A full wire spool rides on the turning part of a welding robot, and this stand carries it. Datum: the turning axis and the base's underside; x forward, y left, z up. The stand bolts to a vertical face at x −151, looking backward, with three M10 tapped holes at z 268, y 25, 65 and 105. It offers a flat face at y 200 to a guide post, bolted with M10 at x −194, z 642; x −194, z 375; and x −326, z 375. The spool's spindle is held by an M10 at x −289, z 506. Spool, post and spindle weigh about 20 kg, centred near y 277. Swings and stops add up to 1.5 g sideways, thousands of times a week. A cover bulges back to x −140, and its screw tab, at z 291 to 295, reaches x −149. Open shop air. We need 1,200 a year.

The two faces are square to each other, so one plate with one bend joins them. It is laser-cut mild steel, 15 mm thick.

The three bolts lie in a single row, so the plate at that row takes all the bending. The weight gives 196 N × 138 mm = 27 N m. A sideways jolt of 294 N, about 204 N of it along x, adds 204 × 238 mm = 49 N m. The foot is 139 mm wide there, less three 11 mm holes. In 8 mm plate that makes 76,000 / (106 × 8² / 6) = 67 MPa. Twist comes on top. I estimate about 160 MPa in the hardest stop, still to be tested, against a yield of 235. But yield covers one such stop, not thousands a week. The weight holds about 24 MPa of it steady, and the rest reverses with each start and stop: a range of about 270 MPa, where a cut edge bears about 125 for two million cycles. So an 8 mm foot could crack in time, and drop the spool. The plate is 15 mm thick instead, which cuts the range to 64/225, about 77 MPa. The plate's own 13.4 kg, left out above, adds up to 30%, which makes about 100. 12 mm would not do: it has about 120 before its own weight. The test must run through those cycles.

Since this repeats, the corner where the foot widens into the plate has a 25 mm radius. The flange stays behind x −151, clear of the cover, and has three 48 mm holes. It is 90 mm wide at its top. The press bends 15 mm plate over a die 120 mm wide, and a flange needs 60 / cos 45° = 85 mm to stay on it; one that tapered to 20 mm would slip in. The bend has an inner radius of 20 mm, and takes up 35 mm of each face. The foot's corner starts beyond it, and the 48 mm holes stay at least 17 mm away. The two post holes at x −194 are only 2.5 mm from it and would be drawn out of shape, so they are drilled after bending. Of the assembly's designer I ask screws to suit the plate: M10 × 30 at the foot, and M10 × 35 for post and spindle. The blank is brushed on both sides to break its edges before bending, then powder-coated.

CAD program (OpenSCAD, mm):

```openscad
/* Stand. Here x is the brief's x, y is its z, and z runs to the right from its face at y 200. */

$fn = 96;

eps = 1;

CLEARANCE_10 = 11;
STAND_SHEET = 15;  // the spool's stand; thinner plate would crack at the foot in time
BEND_R = 20;

LUG_X = -151;
STAND_SCREWS = [for (y = [25, 65, 105]) [y, 268]];
SPOOL = [-289, 506];
STAND_Y = 200;
POST_SCREWS = [[-194, 642], [-194, 375], [-326, 375]];  // the two beside the bend are drilled after it
STAND_FILLET = 25;  // over the foot, where each swing of the robot twists the plate

STAND_LEFT = -345;
STAND_BOTTOM = 300;
STAND_TOP = 665;
FOOT = 252;
CORNER_R = 4;
WINDOW_D = 48;
WINDOWS = [[124, 480], [113, 420], [101, 360]];

function on_gusset(y, z) = [STAND_Y - y, z];

// Points of the arc of radius r at corner p, between its neighbours
function corner_arc(before, p, after, r) =
    let (a = (p - before) / norm(p - before),
         b = (after - p) / norm(after - p),
         turn = atan2(a.x * b.y - a.y * b.x, a * b),
         hand = sign(turn),
         heading = atan2(a.y, a.x),
         centre = p - a * r * tan(abs(turn) / 2) + hand * r * [-a.y, a.x],
         steps = ceil($fn * abs(turn) / 360))
    r == 0 ? [p] :
    [for (i = [0 : steps])
        let (h = heading + turn * i / steps)
        centre + hand * r * [sin(h), -cos(h)]];

// Polygon from corners [point, radius]
module outline(corners) {
    n = len(corners);
    polygon([for (k = [0 : n - 1])
        each corner_arc(corners[(k + n - 1) % n][0], corners[k][0],
                        corners[(k + 1) % n][0], corners[k][1])]);
}

// Extrudes a profile drawn in (z, y) across the whole width of the stand
module across() {
    translate([LUG_X + eps, 0, 0])
        rotate([0, -90, 0])
            linear_extrude(LUG_X - STAND_LEFT + 2 * eps)
                children();
}

module bent_sheet() {
    inside = LUG_X - STAND_SHEET;
    translate([0, STAND_TOP + eps, 0])
        rotate([90, 0, 0])
            linear_extrude(STAND_TOP - FOOT + 2 * eps)
                outline([
                    [[STAND_LEFT, 0], 0],
                    [[LUG_X, 0], BEND_R + STAND_SHEET],
                    [[LUG_X, STAND_Y + eps], 0],
                    [[inside, STAND_Y + eps], 0],
                    [[inside, STAND_SHEET], BEND_R],
                    [[STAND_LEFT, STAND_SHEET], 0]
                ]);
}

module side_outline() {
    outline([
        [[-eps, STAND_BOTTOM], 0],
        [on_gusset(139, STAND_BOTTOM), STAND_FILLET],
        [on_gusset(139, FOOT), 6],
        [on_gusset(0, FOOT), 6],
        [on_gusset(0, 285), 10],
        [on_gusset(110, STAND_TOP), CORNER_R],
        [[-eps, STAND_TOP], 0]
    ]);
}

// Waste outside a rounded corner at the origin
module corner_waste(r) {
    difference() {
        translate([-eps, -eps]) square(r + eps);
        translate([r, r]) circle(r);
    }
}

difference() {
    intersection() {
        bent_sheet();
        across() side_outline();
    }

    // plate: free corners, post screws and spool
    translate([0, 0, -eps])
        linear_extrude(STAND_SHEET + 2 * eps) {
            translate([STAND_LEFT, STAND_BOTTOM]) corner_waste(CORNER_R);
            translate([STAND_LEFT, STAND_TOP]) mirror([0, 1]) corner_waste(CORNER_R);
            for (p = concat(POST_SCREWS, [SPOOL]))
                translate(p) circle(d = CLEARANCE_10);
        }

    // gusset: stand screws and windows
    across() {
        for (p = STAND_SCREWS)
            translate(on_gusset(p[0], p[1])) circle(d = CLEARANCE_10);
        for (p = WINDOWS)
            translate(on_gusset(p[0], p[1])) circle(d = WINDOW_D);
    }
}
```
